- Insulating lining on an earthed steel pan, under live straps and cable lugs at 480 V.
- Datum: the middle of the centre lug's base, on the pan.
- Five moulded bases stand on it, each with a foot 124 × 44 mm (long in x). Centres: (-168, 0), (0, 0), (168, 0), (305.5, 0) and (305.5, -76.5).
- Each foot is held by two M6 screws, 52 mm either side of its centre, which go through into the pan. The feet must stay tight for decades.
- A steel block 92 × 84 mm, centred at (0, -94.5), must sit directly on the pan.
- Earthed bracket feet reach up to y = -136.8.
- Warm, dry air; tested at 2200 V for a minute.
- 2,000 a year.

The lining is squeezed under every foot, so it must not creep and let the screws go slack. That rules out a soft plastic film. I use aramid paper 0.76 mm thick, which stands warmth and pressure and has ample electric strength for the test voltage.

It is one flat piece, 605.5 × 218 mm, reaching 4 mm past the outermost feet at either end. The five feet trap it, so it needs no adhesive. Ten 8 mm holes let the M6 screws through with room for the pan's tolerances. A notch 100 mm wide runs in from one edge and clears the steel block by 4 mm on three sides, so that the block seats on bare metal. The near edge stops 3.8 mm short of the bracket feet.

A steel-rule die cuts outline and holes in one stroke and is cheap enough for 2,000 a year. Corners are rounded to 8 mm.

The part in build123d (millimetres):

```python
"""Strap sheet. Lines the pan under straps, lugs and neutral, on both sides of the saddle; the five bases trap it."""

from build123d import *

COVER_HOLE = 8  # wide clearance for M6 screws
STACK_X = -99.5
PAPER_T = 0.76
JOINT_Y = 245.5
SADDLE_W = 92
SADDLE_L = 84
PHASE_PITCH = 168
PAD_Y = 340
NEUTRAL_X = 206
LUG_X = [STACK_X - PHASE_PITCH, STACK_X, STACK_X + PHASE_PITCH, NEUTRAL_X]
NEUTRAL_BASE_Y = 263.5
LUG_FOOT_SCREWS = 104
SHEET_START = 207
SHEET_END = 425
SHEET_CORNER = 8
SHEET_BESIDE = 66
SADDLE_CLEAR = 4
LUG_BASES = [*[Pos(x, PAD_Y) for x in LUG_X], Pos(NEUTRAL_X, NEUTRAL_BASE_Y)]


def across(axis, at):
    """The sketch plane square to an axis: y and z for "x", x and z for "y", x and y for "z"."""
    return {"x": Plane.YZ.offset(at), "y": Plane.XZ.offset(-at), "z": Plane.XY.offset(at)}[axis]


def outline(corners):
    """A closed sketch; a corner's third number is its radius."""
    with BuildSketch(mode=Mode.PRIVATE) as shape:
        Polygon(*[corner[:2] for corner in corners], align=None)
        for u, v, radius in [corner for corner in corners if len(corner) == 3]:
            fillet(shape.vertices().sort_by_distance((u, v, 0))[0], radius)
    return shape.sketch


def prism(axis, start, end, corners, mode=Mode.ADD):
    """Extrudes an outline along an axis."""
    extrude(across(axis, start) * outline(corners), end - start, dir=[float(axis == name) for name in "xyz"], mode=mode)


def holes(axis, start, end, points, d):
    """Cuts round holes along an axis."""
    with BuildSketch(across(axis, start), mode=Mode.PRIVATE) as circles:
        with Locations(*points):
            Circle(d / 2)
    extrude(circles.sketch, end - start, dir=[float(axis == name) for name in "xyz"], mode=Mode.SUBTRACT)


def spots(places, dx=0):
    """x and y of each place."""
    return [(place.position.X + dx, place.position.Y) for place in places]


def foot_holes():
    return [(-LUG_FOOT_SCREWS / 2, 0), (LUG_FOOT_SCREWS / 2, 0)]


def on_bases(points):
    """The same points at each of the five bases, measured from the centre phase's."""
    return [(u + x, v - PAD_Y + y) for u, v in spots(LUG_BASES, -STACK_X) for x, y in points]


left, right, start, end = -PHASE_PITCH - SHEET_BESIDE, NEUTRAL_X - STACK_X + SHEET_BESIDE, SHEET_START - PAD_Y, SHEET_END - PAD_Y
notch, saddle = SADDLE_W / 2 + SADDLE_CLEAR, JOINT_Y + SADDLE_L / 2 + SADDLE_CLEAR - PAD_Y
corners = [(notch, saddle), (notch, start), (right, start), (right, end), (left, end), (left, start), (-notch, start), (-notch, saddle)]
with BuildPart() as sheet:
    prism("z", 0, PAPER_T, [(x, y, SHEET_CORNER) for x, y in corners])
    holes("z", 0, PAPER_T, on_bases(foot_holes()), COVER_HOLE)

result = sheet.part
```
